This part carries a 59 mm stroke from a lead nut in air to a gate valve's linkage in vacuum, sealed by a bellows round it. Heights are from the axis of its 9.95 mm cross pin: two links, 18 mm wide with inner faces 10.4 mm apart, swing on the pin; a guide bush of 22 mm bore comes down to 13.5 mm when the valve is open; the stainless bellows, 42 mm outside and of 0.1 mm sheet, ends at 120 mm; and the nut sits at 136 mm, its four M4 screws on a 31 mm circle reaching 7 mm below it. A Tr16 screw comes through the nut and up to 63 mm further down, the nut end passes through a fixed 45 mm bore, a jammed gate can load the stem with 10.7 kN either way, and 300 are made a year.

Bellows sheet of 0.1 mm is welded on to be tight, so the stem is 304, turned from both ends before its tongue is milled.

The tongue is 10 mm thick, which leaves 0.2 mm beside each link. At the pin hole it is 21.2 mm wide on average, and sees 10,700/((21.2 − 10) × 10) = 96 MPa. It ends 12 mm above the pin: 3 mm clear of the links' round ends, yet low enough that the bush always holds round shank.

The shank is 21.95 mm, for 0.05 mm of play in the bush. A 17 mm bore, 66 mm deep, takes the screw with 3 mm to spare at its end. The wall round it is 2.5 mm, or 151 mm², at 71 MPa.

The head matches the bellows at 42 mm and clears the fixed bore by 1.5 mm all round. A 2 mm groove behind its lower edge leaves a lip only 0.5 mm thick, so that lip and thin bellows melt together. The M4 threads are 8.5 mm deep.

CAD program (CadQuery, mm):

```python
"""Stem."""

from math import cos, radians, sin
import cadquery as cq

PITCH = {2: 0.4, 3: 0.5, 4: 0.7, 5: 0.8, 6: 1, 8: 1.25, 10: 1.5, 12: 1.5}
CORE = {2: 1.6, 3: 2.5, 4: 3.3, 5: 4.2, 6: 5, 8: 6.8, 10: 8.5, 12: 10.5}
RUN = 0.05
DRIVER_T = 10
PIN_D = 10
STEM_D, STEM_TONGUE, STEM_HEAD, STEM_TOP = 22, 11, 120, 136
STEM_SHOULDER, TONGUE_R, STEM_BORE, STEM_BORE_DEPTH, STEM_THREAD = 12, 3, 17, 66, 8.5
BELLOWS_D = 42
LIP_T = 0.5
LIP_GROOVE_D = 38
LIP_GROOVE_W = 2
NUT_CIRCLE = 31


def circle_of(d, n, start=0, at=(0, 0)):
    """n places on a circle of diameter d."""
    angles = [radians(start + 360 * i / n) for i in range(n)]
    return [(at[0] + d / 2 * cos(a), at[1] + d / 2 * sin(a)) for a in angles]


NUT_SCREWS = circle_of(NUT_CIRCLE, 4, 45)


def tapped(part, places, d, depth):
    """A blind thread, with its core hole, at the given places."""
    part = part.pushPoints(places).hole(d, depth)
    return part.pushPoints(places).hole(CORE[d], depth + 1.5 * PITCH[d])


def steps(start, *lengths):
    """A stepped round along z, from start through each (diameter, end)."""
    points = [(0, start)]
    for d, end in lengths:
        points += [(d / 2, start), (d / 2, end)]
        start = end
    points.append((0, start))
    return cq.Workplane("XZ").polyline(points).close().revolve(360, (0, 0), (0, 1))


p = steps(-STEM_TONGUE, (STEM_D - RUN, STEM_HEAD), (BELLOWS_D, STEM_HEAD + LIP_T),
          (LIP_GROOVE_D, STEM_HEAD + LIP_T + LIP_GROOVE_W), (BELLOWS_D, STEM_TOP))

tongue_sides = (
    cq.Workplane("XY", origin=(0, 0, STEM_SHOULDER - STEM_HEAD))
    .pushPoints([(0, -(DRIVER_T + STEM_D) / 2), (0, (DRIVER_T + STEM_D) / 2)])
    .box(2 * STEM_D, STEM_D, STEM_HEAD, centered=(True, True, False))
    .edges("|X")
    .fillet(TONGUE_R)
)
pin = cq.Workplane("XZ", origin=(0, STEM_D, 0)).circle(PIN_D / 2).extrude(2 * STEM_D)
p = p.cut(tongue_sides).cut(pin)

p = (
    p.copyWorkplane(cq.Workplane("XY", origin=(0, 0, STEM_TOP)))
    .pushPoints([(0, 0)])
    .hole(STEM_BORE, STEM_BORE_DEPTH)
)
p = tapped(p, NUT_SCREWS, 4, STEM_THREAD)

result = p
```
